- Job: top left side member of a transport stand. A plate carrying a vacuum robot rests on it.
- Datum: the middle of the member's axis; y to the rear, z up. The frame is 510 mm deep.
- Inner side, y = ±232.5: two cross members. Underside, y = +232.5 only: a post. All are 45 mm square and end in a tongue 23.6 mm wide and 1.5 mm high, with a central M8 thread.
- Plate: underside at z = 24.5, over a 2 mm rubber pad. An M8 bolt comes down at y = 0 inside a 12 mm tube, whose foot is at z = -19.
- Outer side: two flat brackets, each held by M5 screws at z = 0, at y = ±170 and ±200.
- Load: half of at most 120 kg, 0.59 kN, through the tube. The front end has no post.
- Clean indoor air.
- 150 a year; eleven members of the stand can share a section, 700 m a year.

The plate's weight arrives at mid-length, and only the rear end stands on a post. I size for the worst case, in which that post holds the rail alone: 0.59 kN x 210 mm is 124 N m. On a section modulus of 5.5 cm³ this gives about 22 MPa, which is low for 6063-T6.

The section is extruded, since eleven members share its die: 45 mm square, with 2 mm walls behind a recess 24 x 1.5 mm in each face. The recesses take the neighbours' tongues. Their M8 screws sit inside the hollow and go in through 14 mm holes in the opposite walls.

At y = 0 the top wall has a 12.5 mm hole and the bottom wall one of 9 mm. The tube thus stands on the bottom wall, and the bolt clamps plate, tube and that wall without crushing the rail.

The bracket screws need thread that a 2 mm wall cannot offer. Four 7 mm holes take blind rivet nuts, whose 1.5 mm heads fill the recess's depth, so the brackets lie flat.

CAD program (OpenSCAD, mm):

```openscad
// Upper left rail.

$fn = 96;
eps = 0.01;

UP = [0, 0, 0];
DOWN = [180, 0, 0];
SIDES = [-1, 1];

CLEAR_8 = 9;
FRAME_D = 510;
PROFILE = 45;
PROFILE_WALL = 2;
PROFILE_CORNER = 1;
RECESS_W = 24;
RECESS = 1.5;
VOID_WALL = 1.8;
VOID_LEG = 7;
VOID_CORNER = 0.5;
JOINT_ACCESS_D = 14;
RIVET_NUT_D = 7;
RAIL_Y = (FRAME_D - PROFILE) / 2;
WALL_OUT = PROFILE / 2 - RECESS;
WALL_IN = WALL_OUT - PROFILE_WALL;
CRUSH_SLEEVE_D = 12;
SLEEVE_ROOM = 0.5;
BRACKET_Y = 185;
BRACKET_PITCH = 30;

side = -1;
OUTWARD = [0, side * 90, 0];
INWARD = [0, -side * 90, 0];

// Box profile: an eight-sided hollow, a void in each corner and a shallow recess in each face.
module profile_section() {
    void = PROFILE / 2 - VOID_WALL;
    difference() {
        offset(r = PROFILE_CORNER)
            square(PROFILE - 2 * PROFILE_CORNER, center = true);
        for (a = [0 : 90 : 270])
            rotate(a) {
                translate([PROFILE / 2, 0])
                    square([2 * RECESS, RECESS_W], center = true);
                offset(r = VOID_CORNER) offset(delta = -VOID_CORNER)
                    polygon([[void, void], [void - VOID_LEG, void], [void, void - VOID_LEG]]);
            }
        octagon(WALL_IN, RECESS_W / 2);
    }
}

module octagon(half, flat) {
    polygon([
        [half, flat], [flat, half], [-flat, half], [-half, flat],
        [-half, -flat], [-flat, -half], [flat, -half], [half, -flat]
    ]);
}

// Holes through one wall of the profile, at places along its axis.
module pierce(places, way, d) {
    for (y = places)
        translate([0, y, 0])
            rotate(way)
                translate([0, 0, WALL_IN - eps])
                    cylinder(d = d, h = PROFILE_WALL + 2 * eps);
}

ends = [for (j = SIDES) j * RAIL_Y];
posts = [RAIL_Y];  // the front left corner is open

difference() {
    rotate([90, 0, 0])
        linear_extrude(FRAME_D, center = true)
            profile_section();
    pierce(ends, INWARD, CLEAR_8);
    pierce(ends, OUTWARD, JOINT_ACCESS_D);
    pierce(posts, DOWN, CLEAR_8);
    pierce(posts, UP, JOINT_ACCESS_D);
    pierce([0], UP, CRUSH_SLEEVE_D + SLEEVE_ROOM);
    pierce([0], DOWN, CLEAR_8);
    pierce([for (j = SIDES, i = SIDES) i * BRACKET_Y + j * BRACKET_PITCH / 2], OUTWARD, RIVET_NUT_D);
}
```
